A toy robot's fist holds a blaster that is split lengthwise, and this is the half away from the body, 100,000 a year. Measured from the elbow axis, with the arm hanging, the fist's socket is an opening 12.2 mm high around 67.5 mm down and 4.1 mm deep on this side of the split, through the fist's 2 mm front wall 16 mm ahead; behind that wall the fist is hollow, and a 5 mm screw boss crosses it 3 mm ahead, and a child may pull at the blaster with 90 N, half of it on this piece. The muzzle points down 17 mm ahead and holds a 6.6 mm lens with an 8.7 mm collar 1.3 mm thick, lit by a lamp whose two 0.8 mm wires come out of the fist; a cowl and a nose are glued on in front, 41 and 33 mm ahead, with 2.4 mm pegs on the split, the cowl's 60.5 and 76.5 mm down and the nose's 96.5 and 105.5.

Lens, lamp and wires have to be laid in before the blaster closes, so this half is an open shell, moulded in ABS so that the trim can be cemented on. Body walls are 1.7 mm, and the inside corners round the shell's floor are rounded 0.9 mm; those between two side walls are drawn sharp, where a pull or a fall can start a crack, and must be rounded 0.9 mm too. On the mould's core they are outside edges, so that is easily done.

A grip, 8 mm thick with its other half, reaches 19.5 mm into the fist. The fist's screw boss passes through a 5.45 mm hole in it, so the grip can't slide out. Half the pull, 45 N, bears on 5 × 4 = 20 mm², which is 2.3 MPa. Ahead of that hole the grip is hollow, and the wires run inside it.

At the muzzle a groove 1.4 mm wide traps the lens's collar. The holes for cowl and nose lie half in each piece, as the split passes through them. Two bosses take 2.3 mm screws from the other half, and one peg helps to locate it. The drum and the ball on the side are styling.

The model, in CadQuery:

```python
"""Gun outer. The front is -y, and the split is x = 0, with this half at -x.
Heights below count up from the robot's floor; the finished piece has its origin on the elbow axis, with z up."""

from math import cos, radians, sin, tan
import cadquery as cq

ELBOW_Z = 142.5
DRAFT = 0.6
CORNER_R = 0.9  # inside, round the floor of a hollow
SCREW_PILOT = 1.9
BOSS_D = 5
PEG_D = 2.4
PEG_L = 3
PEG_PLAY = 0.06  # room for solvent cement


def rect(u0, u1, v0, v1):
    return [(u0, v0), (u1, v0), (u1, v1), (u0, v1)]


def inset_points(points, inset):
    pairs = list(zip(points, [*points[1:], points[0]]))
    turn = 1 if sum(p[0] * q[1] - q[0] * p[1] for p, q in pairs) > 0 else -1
    ways = [cq.Vector(q[0] - p[0], q[1] - p[1]).normalized() for p, q in pairs]
    moved = []
    for k, p in enumerate(points):
        a, b = ways[k - 1], ways[k]
        scale = turn * inset / (1 + a.dot(b))
        moved.append((p[0] - (a.y + b.y) * scale, p[1] + (a.x + b.x) * scale))
    return moved


def stack(points, steps):
    """An outline of corners (y, z) carried through steps of (x, inset)."""
    rings = [[(x, y, z) for y, z in inset_points(points, inset)] for x, inset in steps]
    polygons = [rings[0], rings[-1]]
    for low, high in zip(rings, rings[1:]):
        for k in range(len(points)):
            polygons.append([low[k - 1], low[k], high[k], high[k - 1]])
    faces = [cq.Face.makeFromWires(cq.Wire.makePolygon(p, close=True)) for p in polygons]
    return cq.Workplane(obj=cq.Solid.makeSolid(cq.Shell.makeShell(faces)))


def pad(points, start, end, inset=0):
    """An outline extruded along x from start to end; it narrows by the draft."""
    return stack(points, [(start, inset), (end, inset + abs(end - start) * tan(radians(DRAFT)))])


def lathe(at, profile):
    """A profile of (radius, x), revolved about the line along x through at, which is (y, z)."""
    points = [(0, profile[0][1]), *profile, (0, profile[-1][1])]
    return (
        cq.Workplane("XY")
        .polyline([(x, r) for r, x in points])
        .close()
        .revolve(360, (0, 0), (1, 0))
        .rotate((0, 0, 0), (1, 0, 0), 37)
        .translate((0, *at))
    )


def post(at, d, start, end, draft=DRAFT):
    return lathe(at, [(d / 2, start), (d / 2 - abs(end - start) * tan(radians(draft)), end)])


def eased(body):
    """The solid with the edges of its end face rounded."""
    return body.faces("<X").edges().fillet(CORNER_R)


GRIP = rect(-22, 3.5, 69, 81)
GRIP_W = 4
GUN_ARM_SCREWS = [(0, 112), (-3, 75)]
GUN = [(-22, 111), (-30, 111), (-32, 107), (-46, 107), (-46, 97), (-41, 96), (-41, 60.3), (-47, 60), (-47, 53), (-42, 50.7), (-32.9, 50.6), (-32.9, 33), (-25, 33), (-23, 36),
       (-10, 36), (-8, 44), (-8, 56), (-19, 58), (-19, 92), (-22, 96)]
GUN_W = 6.3
GUN_FACE = -41
GUN_BELLY = [(-40.4, 69.3), (-40.4, 51.2), (-32.4, 51.2), (-32.4, 35), (-24, 39), (-22, 69.3)]
GUN_BELLY_W = 9
GUN_BELLY_LINES = [[(-41, 64), (-22, 64)], [(-41, 60.5), (-22, 60.5)], [(-28, 63.5), (-28, 52)]]
GUN_STEPS_Z = ((43.5, 47.5), (52.5, 55.8))  # across its back
DRUM = (-33, 81.5)
DRUM_R = 8
HUB = 11.8
GUN_BALL = (-27.5, 47)
BALL_R = 3.3
BALL_TIP = -12.3
BARREL_Y = -17
MUZZLE_Z = 26
TIP_D = 6.6
GUN_SCREWS = [(-34, 102.2), (-28, 41.5)]
GUN_PILOT_ENDS = [-5.15, -7]
GUN_PEG = (-31, 63)
COWL_PEGS_Z = (66, 82)
NOSE_Y = -33
NOSE_PEGS_Z = (37, 46)

# outside
outside = stack(GUN, [(0.4, 0), (-(GUN_W - 0.8), 0.08), (-GUN_W, 0.8)])
outside = outside.union(stack(GUN_BELLY, [(-3, 0), (-(GUN_BELLY_W - 2), 0.1), (-GUN_BELLY_W, 2)]))
for (y0, z0), (y1, z1) in GUN_BELLY_LINES:
    outside = outside.cut(
        cq.Workplane("YZ", origin=(-(GUN_BELLY_W - 0.3), 0, 0))
        .center((y0 + y1) / 2, (z0 + z1) / 2)
        .rect(y1 - y0 or 0.5, z0 - z1 or 0.5)
        .extrude(-1.3)
    )
for zs in GUN_STEPS_Z:
    outside = outside.union(stack(rect(-11, -7.1, *zs), [(0.4, 0), (-(GUN_W - 1.2), 0.08), (-(GUN_W - 0.3), 0.9)]))
outside = outside.union(
    lathe(DRUM, [(DRUM_R - 0.3, -3), (DRUM_R - 0.4, -(HUB - 1.5)), (DRUM_R - 1.6, -(HUB - 0.5)), (3.5, -(HUB - 0.5)), (3.2, -HUB)])
)

# a round-nosed stud that runs back into the moulding
tangent = 0.85 * BALL_R / tan(radians(90 + DRAFT) / 2)
stud = (
    cq.Workplane("XY", origin=(0, *GUN_BALL))
    .moveTo(-4, 0)
    .lineTo(-4, BALL_R + (-4 - BALL_TIP) * tan(radians(DRAFT)))
    .lineTo(BALL_TIP + tangent * cos(radians(DRAFT)), BALL_R + tangent * sin(radians(DRAFT)))
    .tangentArcPoint((BALL_TIP, BALL_R - tangent), relative=False)
    .lineTo(BALL_TIP, 0)
    .close()
    .revolve(360, (0, 0), (1, 0))
)
barrel = (
    cq.Workplane("XZ", origin=(0, BARREL_Y, 0))
    .polyline([(0, MUZZLE_Z), (5.4, MUZZLE_Z), (6.5, MUZZLE_Z + 2.6), (6.1, MUZZLE_Z + 3), (6.1, 37.5), (0, 37.5)])
    .close()
    .revolve(360, (0, 0), (0, 1))
)
outside = outside.union(stud).union(barrel).union(pad(GRIP, 0.4, -GRIP_W))

# room
room = eased(pad(GUN, 0.4, -(GUN_W - 1.7), inset=1.7))
room = room.union(eased(pad(GUN_BELLY, -2, -(GUN_BELLY_W - 1.8), inset=2.3)))
room = room.union(eased(post(DRUM, 2 * DRUM_R - 4.4, -2, -(HUB - 2.2))))
room = room.union(post(GUN_BALL, 3, -2, -10.3))
wire_way = [(-23, 70.7), (-8.6, 70.7), (-8.6, 82), (-12.6, 82), (-12.6, 79.3), (-23, 79.3)]
room = room.union(eased(pad(wire_way, 0.4, -(GRIP_W - 1.6))))  # way for the lamp's wires
room = room.union(post(GUN_ARM_SCREWS[1], BOSS_D + 0.45, 0.4, -6))
bore = (
    cq.Workplane("XZ", origin=(0, BARREL_Y, 0))
    .polyline([
        (0, MUZZLE_Z - 1),
        (TIP_D / 2 + 0.1, MUZZLE_Z - 1),
        (TIP_D / 2 + 0.1, MUZZLE_Z + 1.5),
        (4.5, MUZZLE_Z + 1.5),
        (4.5, MUZZLE_Z + 2.9),
        (2.5, MUZZLE_Z + 2.9),
        (2.5, MUZZLE_Z + 4.3),
        (4.3, MUZZLE_Z + 4.3),
        (4.3, 39),
        (0, 39),
    ])
    .close()
    .revolve(360, (0, 0), (0, 1))
)
room = room.union(bore)
for y, heights in ((GUN_FACE, COWL_PEGS_Z), (NOSE_Y, NOSE_PEGS_Z)):
    room = room.union(
        cq.Workplane("XZ", origin=(0, y - 1, 0))
        .pushPoints([(0, z) for z in heights])
        .circle((PEG_D + PEG_PLAY) / 2)
        .extrude(-3.5)
    )

# bosses for the screws and the peg, and the screws' pilot holes
for at in GUN_SCREWS:
    room = room.cut(post(at, BOSS_D, 0.5, -45, -DRAFT))
room = room.cut(post(GUN_PEG, PEG_D + 1.2, 0.5, -45, -DRAFT))
for at, end in zip(GUN_SCREWS, GUN_PILOT_ENDS):
    room = room.union(post(at, SCREW_PILOT, 1, end))

# a pin with a lead-in chamfer at its end
peg_r = PEG_D / 2 - (PEG_L + 0.5 - 0.3) * tan(radians(DRAFT))
peg = lathe(GUN_PEG, [(PEG_D / 2, -0.5), (peg_r, PEG_L - 0.3), (peg_r - 0.3, PEG_L)])

half = cq.Workplane("XY").box(300, 300, 300, centered=(False, True, True)).translate((-300, 0, 0))
result = outside.cut(room).intersect(half).union(peg).translate((0, 0, -ELBOW_Z))
```
